Motor leads cross the side of a robot's turning head and need something to be tied to.

- The head has two machined pads in one vertical plane, each with two M12 threads, one 40 mm above the other. The upper two are 210 mm apart on a level line. The datum is the point midway between them.
- A bundle 15 mm thick runs level along the outside, 54 mm above that line. It is held 125 mm behind the datum and 10 mm ahead of it.
- Fitters use ordinary cable ties and want to shift them a little along the bundle.
- The leads weigh about 1 kg. The head starts and stops sharply all day.
- Edges must not chafe the leads. Indoor use, in view of guests.
- 1,000 a year.

Screws and bundle lie along one plane, so a flat plate does the job without a bend: 4 mm mild steel, laser cut, 280 long and 78 high.

It hangs on the upper two M12 threads through 13.5 mm holes and stands up past them. Near the top are two slots, 98 and 138 long and 14 high, which leave a 12 mm strip above them. A tie goes through the slot and round that strip, so the bundle's line falls in the strip's middle. The slots' length lets a fitter shift either tie. A 20 mm web between them keeps the strip from flexing.

The plate is tumbled before powder coating, which takes the laser's sharp edges off where ties and leads rub. Its outer corners have an 8 mm radius.

The model, in OpenSCAD:

```openscad
// Lead rail. x points ahead and y up; the datum midway between the upper threads is at x = 0, y = 312, and the face at z = 4 lies on the pads.

$fn = 96;

PAD_X = 105;
PAD_SPOTS = [for (x = [-PAD_X, PAD_X]) [x, 312]];
PAD_HOLE_D = 13.5;
t = 4;

module oblong(u0, u1, v0, v1, r) {
    translate([u0, v0])
        offset(r = r)
            offset(delta = -r)
                square([u1 - u0, v1 - v0]);
}

linear_extrude(height = t)
    difference() {
        oblong(-150, 130, 294, 372, 8);

        // windows
        oblong(-138, -40, 346, 360, 5);
        oblong(-20, 118, 346, 360, 5);

        // holes
        for (spot = PAD_SPOTS)
            translate(spot)
                circle(d = PAD_HOLE_D);
    }
```
